The skin of both lower wings of a flapping toy bird that should weigh 14 g. Datum: the wings' pivot axis on the middle plane, y aft.

- Front edges: two 1 mm rods that reach 139 mm from the pivot. The left one lies at y 0, the right one at y 3.6. The skin is joined to them.
- The rods swing from 15 degrees below level to 13 above, 14.5 times a second, in opposite senses.
- Two fixed pegs, 1.4 mm in diameter, at y 16.5 and 90.5, hold the middle about 0.5 mm above the pivot's height.
- The rockers fill the space ahead of y 6.3, out to 13 mm from the pivot. Behind them the frame runs on to y 11.6, at this height 2 mm to each side of the middle plane.
- The skin must never go tight between rods and pegs, and its rear edge stays free to billow.
- Used outdoors. 100,000 a year.

Every milligram here is thrown to and fro at each beat, so the film is 0.012 mm polyester. Taking each wing as a quarter ellipse of 136 x 96 mm, the sheet weighs about a third of a gram.

It is one piece from tip to tip. A joint at the root would add weight just where the film flexes, and an unbroken middle can hook on the pegs through two 1.5 mm holes.

The middle lies still while the rods swing, so the distance between them changes. A small pleat on each side, starting 3.2 mm from the middle plane, holds the slack for that.

The front edge follows the rods from 15 to 136 mm. Between them a notch back to y 12, with 6 mm corner radii against tearing, clears the rockers. The trailing edge runs in smooth arcs from tip to root and is free to hang and billow. The sheet is cut flat and takes its curves on the bird.

The part in CadQuery (millimetres):

```python
"""Lower wing film."""

import math
import cadquery as cq


def sin(a):
    return math.sin(math.radians(a))


def cos(a):
    return math.cos(math.radians(a))


def polar(r, a, about=(0, 0)):
    return (about[0] + r * cos(a), about[1] + r * sin(a))


GLUE = 0.1  # play of the holes on their pegs
WING_REACH = 139
LOWER_ANGLE = -15
SPAR_D = 1
REAR_SPAR_Y = 3.6
FILM = 0.012
FILM_ROOT, FILM_TIP = 15, 136  # along the spar
NOTCH_Y, NOTCH_R = 12, 6  # round the rockers
ROOT_CHORD = 96
SAG_LINE = (cq.Vector(FILM_TIP, 8.5), cq.Vector(8.5, ROOT_CHORD))  # the film is taut up to this line from tip to root
TRAILING_START, TRAILING_ARCS = 100, [(65, 26), (165, 32)]  # bearing; radius and sweep; a third arc ends at the root
LAND_Z, LAND_HALF = 0.5, 3.2  # the film's middle lies flat, close to the pivot's axis
LOWER_PLEAT = -50
PLEAT_R = 1
SAG_R = 14
LOWER_SAG = 30
PEG_Y = (16.5, 90.5)
PEG_D = 1.4
PEG_HOLE = PEG_D + GLUE


def across(y):
    """The plane across the bird at y; it looks forward."""
    return cq.Workplane("XZ", origin=(0, y, 0))


SAG_WAY = cq.Vector(0, 0, 1).cross((SAG_LINE[0] - SAG_LINE[1]).normalized())


def bend(start, bearing, radius, sweep):
    """The middle and the end of an arc that leaves start at a bearing; a positive sweep turns left."""
    r = math.copysign(radius, sweep)
    centre = polar(r, bearing + 90, start)
    return [polar(r, bearing - 90 + turn, centre) for turn in (sweep / 2, sweep)]


def film_pleat(angle, pleat):
    """The length of the pleat's steep side, how far along a spar the pleat ends, and the underside's distance from the spar's axis."""
    under = SPAR_D / 2 if angle > 0 else -SPAR_D / 2 - FILM
    r, back = math.copysign(PLEAT_R + FILM / 2, angle), pleat - angle
    x, z = LAND_HALF + r * sin(pleat), land_z(angle) + FILM / 2 + r * (1 - cos(pleat))
    steep = (under + FILM / 2 + x * sin(angle) - z * cos(angle) - r * (1 - cos(back))) / sin(back)
    return steep, x * cos(angle) + z * sin(angle) + steep * cos(back) + r * sin(back), under


def land_z(angle):
    """The underside of a film's middle."""
    return LAND_Z + FILM * (angle > 0)


def trailing_edge():
    """Of the flat film."""
    end, bearing = (SAG_LINE[0].x, SAG_LINE[0].y), TRAILING_START
    edge = cq.Workplane("XY").moveTo(*end)
    for radius, sweep in TRAILING_ARCS:
        middle, end = bend(end, bearing, radius, sweep)
        edge = edge.threePointArc(middle, end)
        bearing += sweep
    return edge.tangentArcPoint((SAG_LINE[1].x, SAG_LINE[1].y), relative=False).wire().val()


def hung(point, sag):
    """Where a point of the flat film lies in plan once the slack part hangs."""
    flat = max((point - SAG_LINE[0]).dot(SAG_WAY), 0)
    curl = min(math.degrees(flat / (SAG_R + FILM / 2)), sag)
    return point + SAG_WAY * (SAG_R * sin(curl) + (flat - math.radians(curl) * (SAG_R + FILM / 2)) * cos(sag) - flat)


def film_panel(root, spar_y, sag):
    """One wing, level, with its underside on z = 0: the skin of a form that has its plan and its sag."""
    flat = trailing_edge()
    edge = [hung(flat.positionAt(k / 48), sag) for k in range(49)]
    plan = (
        cq.Workplane("XY")
        .moveTo(edge[-1].x, edge[-1].y)
        .lineTo(root, ROOT_CHORD)
        .lineTo(root, NOTCH_Y)
        .lineTo(FILM_ROOT - NOTCH_R, NOTCH_Y)
        .threePointArc(
            polar(NOTCH_R, 45, (FILM_ROOT - NOTCH_R, NOTCH_Y - NOTCH_R)),
            (FILM_ROOT, NOTCH_Y - NOTCH_R),
        )
        .lineTo(FILM_ROOT, spar_y)
        .lineTo(FILM_TIP, spar_y)
        .lineTo(edge[0].x, edge[0].y)
        .spline(edge)
        .close()
        .extrude(2 * ROOT_CHORD, both=True)
    )
    form = (
        cq.Workplane(cq.Plane(SAG_LINE[0], SAG_WAY, SAG_WAY.cross(cq.Vector(0, 0, 1))))
        .moveTo(0, 0)
        .threePointArc(polar(SAG_R, 90 - sag / 2, (0, -SAG_R)), polar(SAG_R, 90 - sag, (0, -SAG_R)))
        .polarLine(ROOT_CHORD, -sag)
        .hLineTo(-ROOT_CHORD)
        .vLineTo(0)
        .close()
        .extrude(2 * WING_REACH, both=True)
        .intersect(plan)
    )
    skin = [face.thicken(FILM) for face in form.faces().filter(lambda f: f.normalAt().z > 0.1).vals()]
    return cq.Workplane(obj=skin[0].fuse(*skin[1:]))


def film(angle, pleat, sag, left_y, right_y):
    """One sheet from tip to tip, as it hangs between its two spars."""
    steep, root, under = film_pleat(angle, pleat)
    left, right = (
        film_panel(root, y, sag).translate((0, 0, under)).rotate((0, 0, 0), (0, 1, 0), -angle)
        for y in (left_y, right_y)
    )
    right = right.mirror("YZ")

    skins = []
    for skin in (0, FILM):
        outside = FILM - skin if angle > 0 else skin
        land = (LAND_HALF, land_z(angle) + skin)
        rise = bend(land, 0, PLEAT_R + outside, pleat)
        wall = polar(steep, pleat, rise[1])
        skins.append((land, rise, wall, bend(wall, pleat, PLEAT_R + FILM - outside, angle - pleat)))
    (land, rise, wall, fall), (land_2, rise_2, wall_2, fall_2) = skins

    sheet = (
        across(NOTCH_Y)
        .moveTo(0, land[1])
        .lineTo(*land)
        .threePointArc(*rise)
        .lineTo(*wall)
        .threePointArc(*fall)
        .lineTo(*fall_2[1])
        .threePointArc(fall_2[0], wall_2)
        .lineTo(*rise_2[1])
        .threePointArc(rise_2[0], land_2)
        .lineTo(0, land_2[1])
        .close()
        .extrude(NOTCH_Y - ROOT_CHORD)
        .mirror("YZ", union=True)
    )
    pegs = cq.Workplane("XY").pushPoints([(0, y) for y in PEG_Y]).circle(PEG_HOLE / 2).extrude(5, both=True)
    return sheet.union(left).union(right).cut(pegs)


LOWER_FILM = (LOWER_ANGLE, LOWER_PLEAT, LOWER_SAG, 0, REAR_SPAR_Y)

result = film(*LOWER_FILM)
```
